- Locks a cabinet's upper front door at three points from inside. It is worked by hand through the lower doorway, so only someone with that door's key can reach it.
- Datum: the middle lock pin, on the back of the steel front frame.
- The pins are fixed to the door, at the datum and 500 mm above and below. Each has a 6 mm neck and a 13 mm head, with a 45° cone between them. With the door shut, the cone starts 2.8 mm behind the frame's back.
- Unlocked, all heads must pass freely. Locking must draw the pins in by at least 3 mm, against a foam seal, and hold them.
- Guides: two screws with 8 mm shoulders, 400 mm above and below. A disc spring of 16 mm on each presses the part to the frame with 115 N.
- The lower doorway's top edge is 674 mm below the datum; its side edge is 18 mm from the pins' line.
- Hand force: about 60 N plus the seal's share, to be tested.
- 800 a year.

One sliding strip can work all three pins at once. It is 30 x 3 mm steel S235, laser cut with its openings, bent once and zinc plated.

At each pin a 16 mm hole passes the 13 mm head. Above it the slot narrows from 13.6 to 6.4 mm over 26 mm. As the bar is pushed down, the slot's edges ride along the 45° cone from a radius of 6.5 to 3.2 mm, and so draw the pin in by 3.3 mm. The slot then runs parallel, so the seal's push can't drive the bar back up.

The guide slots are 44 mm long. Less the 8 mm shoulder, that gives 36 mm of travel, and their ends are the stops. The disc springs' friction keeps the bar up while the door is swung shut.

The handle is the lower end, bent inward by 45 mm. Its underside hangs 46 mm below the doorway's top edge, and still 10 mm below when lifted.

The part in build123d (millimetres):

```python
"""Lock bar of the upper front door: its handle hangs just inside the lower door.

Drawn locked, with the origin at the datum: y points up, z into the cabinet.
"""

from build123d import *

Z = Vector(0, 0, 1)
BAR_T, BAR_LIFT, BAR_PINS, BAR_GUIDES = 3, 36, (-500, 0, 500), (-400, 400)
BAR_W = 30
BAR_SLOT = 6.4
BAR_WEDGE = (6, 32)
PIN_HEAD = 13
PIN_HOLE = 16


def plan(z=0):
    """Sketch plane (x, y), facing +z."""
    return Plane.XY.offset(z)


def front(x=0):
    """Sketch plane (y, z), facing +x."""
    return Plane.YZ.offset(x)


def symmetric(points, axis=0):
    """Half an outline, followed by its mirror image in that coordinate."""
    return points + [tuple(-v if k == axis else v for k, v in enumerate(p)) for p in reversed(points) if p[axis]]


def outline(on, points):
    """A face through corners (u, v) or (u, v, radius)."""
    with BuildSketch(on) as sketch:
        Polygon(*[p[:2] for p in points], align=None)
        for u, v, radius in (p for p in points if len(p) > 2):
            fillet(sketch.vertices().sort_by_distance((u, v, 0))[0], radius)
    return sketch.sketch


def oblong(on, w, h, r=0, at=((0, 0),)):
    with BuildSketch(on) as sketch:
        with Locations(*at):
            if 2 * r == w == h:
                Circle(w / 2)
            elif 2 * r >= min(w, h):
                SlotOverall(max(w, h), min(w, h), rotation=90 * (h > w))
            elif r:
                RectangleRounded(w, h, r)
            else:
                Rectangle(w, h)
    return sketch.sketch


def circles(on, d, at=((0, 0),)):
    with BuildSketch(on) as sketch:
        with Locations(*at):
            Circle(d / 2)
    return sketch.sketch


def prism(on, points, length, mode=Mode.ADD):
    extrude(outline(on, points), length, dir=on.z_dir, mode=mode)


def fold(on, points, t, length, r=None):
    """A folded sheet: one face runs through the points, the metal lies to their left."""
    r, line = r or t, [Vector(p) for p in points]
    normals = [Z.cross(b - a).normalized() for a, b in zip(line, line[1:])]
    near, far = [], []
    for p, before, after in zip(line, normals[:1] + normals, normals + normals[-1:]):
        q, turn = p + (before + after) * t / (1 + before.dot(after)), before.cross(after).Z
        radii = ((), ()) if abs(turn) < 1e-9 else ((r + t,), (r,)) if turn > 0 else ((r,), (r + t,))
        near.append((p.X, p.Y, *radii[0]))
        far.append((q.X, q.Y, *radii[1]))
    prism(on, near + far[::-1], length)


def holes(on, d, depth, at=((0, 0),)):
    extrude(circles(on, d, at), depth, mode=Mode.SUBTRACT)


def windows(on, w, h, depth, r=0, at=((0, 0),)):
    extrude(oblong(on, w, h, r, at), depth, mode=Mode.SUBTRACT)


line = [(-720, 45), (-720, 0), (BAR_PINS[-1] + 15, 0)]

start, end = BAR_WEDGE
with BuildPart() as part:
    fold(front(-BAR_W / 2), line, BAR_T, BAR_W)
    windows(plan(), BAR_SLOT, BAR_LIFT + 8, BAR_T, BAR_SLOT / 2, [(0, z - BAR_LIFT / 2) for z in BAR_PINS])
    for z in BAR_PINS:
        prism(plan(), symmetric([(BAR_SLOT / 2, z - start), (PIN_HEAD / 2 + 0.3, z - end)]), BAR_T, Mode.SUBTRACT)
    holes(plan(), PIN_HOLE, BAR_T, [(0, z - BAR_LIFT) for z in BAR_PINS])
    windows(plan(), 8.3, BAR_LIFT + 8, BAR_T, 4.15, [(0, z - BAR_LIFT / 2) for z in BAR_GUIDES])

result = part.part
```
